- Fire bowl of a table-top charcoal grill; 50,000 a year.
- Datum: centre of its outside floor, x lengthways.
- Grate: 3 mm rods 240 long across the bowl, resting at z = 96.8. Two 5 mm wires, 372 long, hang below them at y = ±88.
- Lid: lies on the bowl's top edge; its skirt measures 396.7 x 247.7 inside. A cold lid must fit a hot bowl.
- Legs: 5.5 mm pins through both long walls at x = ±161, z = 38.
- Air: four 18 mm openings at 39 pitch in each long wall, z = 40, centred on x = 36 in front and -36 behind. Damper screws with 6.5 mm shoulders stand 92 either side of that centre.
- End handles: two M6 screws, 67 apart, z = 61.
- Carries 50 N of food and 12 N of fuel; a handle may pull 50 N, 58 mm out from the wall.
- 300 C, rain, grease.

At this volume one drawn pan beats a welded box, and it leaves no seam for enamel to chip at. I take 0.8 mm enamelling steel. The pan is 376 x 227 and 96 deep, with 23 mm corners, a 21 mm floor radius and walls opening by 1 degree, all to help the draw.

The rim steps out 9 mm to form the grate's ledge, then rises into a lip 394 x 245 outside. With a 0.12 mm coat that leaves 1.2 mm a side to the lid's skirt. The hot bowl grows by 394 x 13e-6 x 280 = 1.4 mm in all, so a cold lid still drops on.

Holes are punched after drawing, which would otherwise pull them out of shape. They are cut large for the enamel: 7 mm for the damper shoulders and M6 screws, 6.2 for the leg pins.

CAD program (FreeCAD, mm):

```python
"""Bowl. Fire bowl: the grate lies on its ledge, the lid on its lip."""

import FreeCAD as App
import Part
from FreeCAD import Vector
from math import cos, radians, sin, tan

DRAFT, SHOULDER_R, ROOT_R, EDGE_R, LEDGE = 1, 21, 2.5, 2, 9
BOWL_L, BOWL_W, BOWL_CORNER, BOWL_DEPTH, BOWL_LIP = 376, 227, 23, 96, 9.4
BOWL_T = 0.8
BOWL = BOWL_L, BOWL_W, BOWL_CORNER, BOWL_DEPTH, BOWL_LIP
FLOOR_Z = 71
M6_HOLE = 6.6
ENAMEL_ROOM = 0.4
AIR_D, AIR_PITCH, AIR_X, AIR_Z = 18, 39, 36, 111
GUIDE_PITCH = 184
NECK_HOLE = 7
PIVOT_X = 161
PIVOT_Z = 109
PIN_HOLE = 6.2
HANDLE_Z, HANDLE_PITCH = 132, 67
LEAN = radians(DRAFT)
SIDE_WALL = Vector(AIR_X, -BOWL_W / 2 + (FLOOR_Z + BOWL_DEPTH - AIR_Z) * tan(LEAN), AIR_Z - FLOOR_Z)
SIDE_NORMAL = Vector(0, -cos(LEAN), -sin(LEAN))
END_WALL = Vector(BOWL_L / 2 - (FLOOR_Z + BOWL_DEPTH - HANDLE_Z) * tan(LEAN), 0, HANDLE_Z - FLOOR_Z)
END_NORMAL = Vector(cos(LEAN), 0, -sin(LEAN))
PIVOT_WALL = Vector(0, SIDE_WALL.y, 0)
PIVOT_NORMAL = Vector(0, -1, 0)
AIR_HOLES = [Vector((i - 1.5) * AIR_PITCH, 0, 0) for i in range(4)]
GUIDE_HOLES = [Vector(-GUIDE_PITCH / 2, 0, 0), Vector(GUIDE_PITCH / 2, 0, 0)]
HANDLE_HOLES = [Vector(0, -HANDLE_PITCH / 2, 0), Vector(0, HANDLE_PITCH / 2, 0)]
PIVOT_HOLES = [Vector(x, 0, PIVOT_Z - FLOOR_Z) for x in (-PIVOT_X, PIVOT_X)]
BOWL_HOLES = [
    (SIDE_WALL, SIDE_NORMAL, AIR_HOLES, AIR_D),
    (SIDE_WALL, SIDE_NORMAL, GUIDE_HOLES, NECK_HOLE),
    (END_WALL, END_NORMAL, HANDLE_HOLES, M6_HOLE + ENAMEL_ROOM),
    (PIVOT_WALL, PIVOT_NORMAL, PIVOT_HOLES, PIN_HOLE),
]
Z_AXIS = Vector(0, 0, 1)


def at_height(shapes, z):
    """The edges or faces whose centre lies at height z."""
    return [s for s in shapes if abs(s.CenterOfMass.z - z) < 1e-3]


def pan(length, width, corner, depth, lip, wall=0):
    """All that a drawn pan encloses, mouth up; with wall, the room inside it."""
    top = depth + wall
    x, y = length / 2 - corner, width / 2 - corner  # centre of the corner radii
    r_top = corner - wall
    r_floor = r_top - depth * tan(LEAN)

    # Drafted body: two crossing blocks and a quarter cone in each corner
    along = [
        Vector(-x - r_floor, -y, wall),
        Vector(x + r_floor, -y, wall),
        Vector(x + r_top, -y, top),
        Vector(-x - r_top, -y, top),
    ]
    across = [
        Vector(-x, -y - r_floor, wall),
        Vector(-x, y + r_floor, wall),
        Vector(-x, y + r_top, top),
        Vector(-x, -y - r_top, top),
    ]
    body = Part.Face(Part.makePolygon(along + along[:1])).extrude(Vector(0, 2 * y, 0))
    parts = [Part.Face(Part.makePolygon(across + across[:1])).extrude(Vector(2 * x, 0, 0))]
    for angle, cx, cy in ((0, x, y), (90, -x, y), (180, -x, -y), (270, x, -y)):
        cone = Part.makeCone(r_floor, r_top, depth, Vector(0, 0, wall), Z_AXIS, 90)
        parts.append(cone.rotated(Vector(0, 0, 0), Z_AXIS, angle).translated(Vector(cx, cy, 0)))
    body = body.multiFuse(parts).removeSplitter()
    body = body.makeFillet(SHOULDER_R - wall, at_height(body.Edges, wall))

    # Rim
    rim_l, rim_w = length + 2 * (LEDGE - wall), width + 2 * (LEDGE - wall)
    rim_h = lip - wall
    rim = Part.makeBox(rim_l, rim_w, rim_h, Vector(-rim_l / 2, -rim_w / 2, top))
    rim = rim.makeFillet(corner + LEDGE - wall, at_height(rim.Edges, top + rim_h / 2))
    rim = rim.makeFillet(EDGE_R - wall, at_height(rim.Edges, top))

    body = body.fuse(rim).removeSplitter()
    ledge = at_height(body.Faces, top)[0]
    root = min(ledge.Wires, key=lambda wire: wire.Length)
    return body.makeFillet(ROOT_R + wall, root.Edges)


bowl = pan(*BOWL).cut(pan(*BOWL, BOWL_T))
holes = []
for origin, normal, spots, d in BOWL_HOLES:
    for spot in spots:
        hole = Part.makeCylinder(d / 2, 4 * BOWL_T, origin + spot - normal * (2 * BOWL_T), normal)
        holes += [hole, hole.rotated(Vector(0, 0, 0), Z_AXIS, 180)]
bowl = bowl.cut(holes)

result = bowl
Part.show(result)
```
